- Leaks in a cabinet's liquids bay can run down the back of a vertical steel flange beside the door. This part must throw them into the spill tray before they reach the frame's sill and run out at the front.
- Heights are from the sill's top, depths from the cabinet's front face, and widths from the flange's free edge.
- The flange is 55 wide, and its back face lies 21.5 deep. The part sits on that face, with its upper edge 22 up.
- The sill reaches 38 deep. The tray's front wall follows it to 40, with its rim level with the sill.
- A dam bounds the tray's wet side 50 across. Liquid must fall short of it, as the far side holds electrical equipment.
- The flange turns back into a partition, whose near face stands 53.5 across. The partition's foot, a level ledge 1.5 thick, lies on the sill and on over the tray. It covers them from 27 across to the partition, and starts 23.5 deep.
- Water, dilute ammonia, surfactant and isopropanol, a trickle at most.
- 25 a year, one in each cabinet.

To get past the tray's wall, the drip must leave at least 40 − 21.5 = 18.5 mm from the flange. I let the lip reach 28 mm, so drops fall 9.5 mm inside the wall.

It is a strip of 1.5 mm 316L, laser cut and folded once. A 10 mm leg lies flat on the flange. From its top the lip slopes outward and down at 10 degrees, which drops the tip by 28 × tan 10° = 4.9 mm. A level lip could let liquid creep back along its underside; here the way back is uphill.

The upper edge is seal-welded to the flange, because a gap there would let the trickle pass behind. The strip is 52 mm long. It starts at the flange's free edge and ends where the flange's bend into the partition begins.

A strip that ended in line with the dam would let leaks in the last 53.5 − 50 = 3.5 mm beside the partition pass, and a drop from its very end could land on the dam. So this one runs on into the corner, and its end is welded to the partition as far out as the rim, with filler rod in the 53.5 − 52 = 1.5 mm gap. From the partition's face, 10 mm out from the flange, the lip's end slants back to 45 across at the tip, 5 mm short of the dam. Along the slant a rim 5 mm high is welded on, tight against the partition where it starts, so that liquid from the corner stays on the lip. The slant passes the tray's wall only at 53.5 − 8.5 × 8.5/18 = 49.5 across, so without the rim, liquid from beyond that could drop off it towards the sill.

The lip also needs a change to the partition. From 27 to 45 across, 18 of the tip's 45 mm, the partition's foot lies under the drip, and from there liquid can run forward onto the sill. I ask the partition's designer to cut the foot away from 27 to 50 across and from 40 to 60 deep. The drops fall 21.5 + 28 = 49.5 deep, so they then pass through the cut into the tray. Without it the lip misses its task there.

The part in OpenSCAD (millimetres):

```openscad
// Partition drip lip.

$fn = 96;

SHEET = 1.5;
LIP_FALL = 10;  // the wet bay's walls shed over the sills into the spill tray: degrees
LIP_FLANGE = 10;
PARTITION_DRIP = [52, 28];
FREE_EDGE = 25;  // x of the flange's free edge; the partition lies toward -x
SLANT = [[FREE_EDGE - 53.5, 10], [FREE_EDGE - 45, PARTITION_DRIP[1]]];  // x and z of the lip's slanting end, from the partition's face to the tip
RIM_H = 5;  // over the lip, along the slant

function arc(centre, radius, from, to) =
    let (steps = ceil($fn * abs(to - from) / 360))
    [for (i = [0:steps])
        let (a = from + (to - from) * i / steps)
        centre + radius * [cos(a), sin(a)]];

// Bent sheet, flange along x and lip leaning back over it; inside radius one thickness.
module folded(flange, reach, fall, thickness) {
    outside = 2 * thickness;
    bend = [-outside * tan((90 + fall) / 2), outside];
    tip = [-reach * tan(fall), reach];
    polygon(concat(
        [[-flange, 0]],
        arc(bend, outside, -90, fall),
        [tip, tip - thickness * [cos(fall), sin(fall)]],
        arc(bend, thickness, fall, -90),
        [[-flange, thickness]]
    ));
}

// An outline of x and z, seen from above, that goes down from this height.
module plan(points, top, depth) {
    translate([0, top, 0])
        rotate([90, 0, 0])
            linear_extrude(depth)
                polygon(points);
}

// Stands on the lip, sunk 0.1 into its weld, and leads liquid from the corner to the tip.
module rim() {
    run = SLANT[1] - SLANT[0];
    width = SHEET * norm(run);
    multmatrix([[1, 0, 0, 0], [0, 1, -tan(LIP_FALL), 0], [0, 0, 1, 0], [0, 0, 0, 1]])
        plan([SLANT[0], SLANT[0] - [0, width / run[0]], SLANT[1] + [width / run[1], 0], SLANT[1]], RIM_H, RIM_H + 0.1);
}

// Seal-welded along its upper edge to the flange on z = 0, and at its -x end to the partition; y is up from that edge.
module drip_lip(length, reach) {
    difference() {
        translate([FREE_EDGE - length, 0, 0])
            rotate([90, 0, 90])
                linear_extrude(length)
                    folded(LIP_FLANGE, reach, LIP_FALL, SHEET);
        plan([SLANT[0], SLANT[1], [SLANT[1][0], reach + 1], [SLANT[0][0], reach + 1]], 10, 30);
    }
    rim();
}

drip_lip(PARTITION_DRIP[0], PARTITION_DRIP[1]);
```
